Needed 3,000 times a year, this swivel backs the fixed end of a switch's main spring, which presses on it all the time with 145 to 540 N. It swings about 22 degrees in two 13.3 mm holes through the 2 mm walls of a plastic case, 20.5 mm apart inside, with a steel wall closing the right-hand hole. The spring, 14.6 mm across, acts square to the swivel's axis, 7.7 mm from the left wall's inner face, so the left hole takes about 330 N and the right one 210 N; a flat steel guide inside the spring, 8.5 x 2 mm with its width across the axis, must slide 22 mm through the swivel without jamming.

The awkward feature is a narrow slot right through a round body. In steel it would be slow to cut; in a mould one core forms it. Glass-filled polyester (BMC), compression moulded and drawn along the slot, also holds its shape under a spring that never lets go, where a thermoplastic would creep more.

The slot is 9.1 x 2.6 mm where the guide enters and narrows by draft to about 8.9 x 2.4 mm. That still leaves the 8.5 x 2 mm guide free.

The body is 19 mm across and nearly fills the space between the walls, so it cannot wander sideways. A flat, 4 mm in front of the axis, gives the spring's end coil a square seat that turns with the guide.

The trunnions are 13 mm, with 0.3 mm of play. That size keeps the load on the thin plastic walls low: 330 N over 13 x 2 mm is 13 MPa on the left, and 210 N over 13 x 1.6 mm is 10 MPa on the right.

CAD program (CadQuery, mm):

```python
"""Spring pivot. z runs along its axis toward the left wall, whose inner face is at z = 7.7; z = 0 is the spring's centre line."""

import cadquery as cq

WIDTH = 224
SHEET = 1.5
CASE_X = 198
CASE_WALL = 2
PIVOT_D = 13
COLLAR_T = 2.1
CAM_X = WIDTH - SHEET - CASE_WALL - COLLAR_T - 0.2
CAM_T = 3
SPRING_CAM_X = CAM_X - CAM_T - 0.2
SPRING_CAM_T = 6
PIN_NECK_L = 2.6
TOGGLE_X = SPRING_CAM_X - SPRING_CAM_T - PIN_NECK_L / 2
GUIDE_W = 8.5
PIVOT_R = 9.5
PIVOT_FLAT = 4
TOGGLE_D = 14.6

left, right, r = TOGGLE_X - CASE_X, TOGGLE_X - WIDTH + SHEET + 0.4, PIVOT_D / 2

body = (
    cq.Workplane("XZ")
    .polyline([
        (0, right - 0.1),
        (r, right),
        (r, right + 1.8),
        (PIVOT_R, right + 1.9),
        (PIVOT_R, left - 2.3),
        (r, left - 2.2),
        (r, left),
        (0, left + 0.1),
    ])
    .close()
    .revolve(360, (0, 0), (0, 1))
)

flat_z0, flat_z1 = -TOGGLE_D / 2 - 0.4, left - 2.2
flat = cq.Workplane("XY", origin=(-PIVOT_R - 1, 0, flat_z0)).box(
    PIVOT_R + 1 - PIVOT_FLAT, 2 * PIVOT_R + 2, flat_z1 - flat_z0, centered=(False, True, False)
)

# the guide slides through it along x
slot = (
    cq.Workplane("YZ", origin=(-PIVOT_FLAT, 0, 0))
    .rect(GUIDE_W + 2 * 0.3, 2 * 1.3)
    .extrude(PIVOT_FLAT + PIVOT_R + 1, taper=0.5)
)

result = body.cut(flat).cut(slot)
```
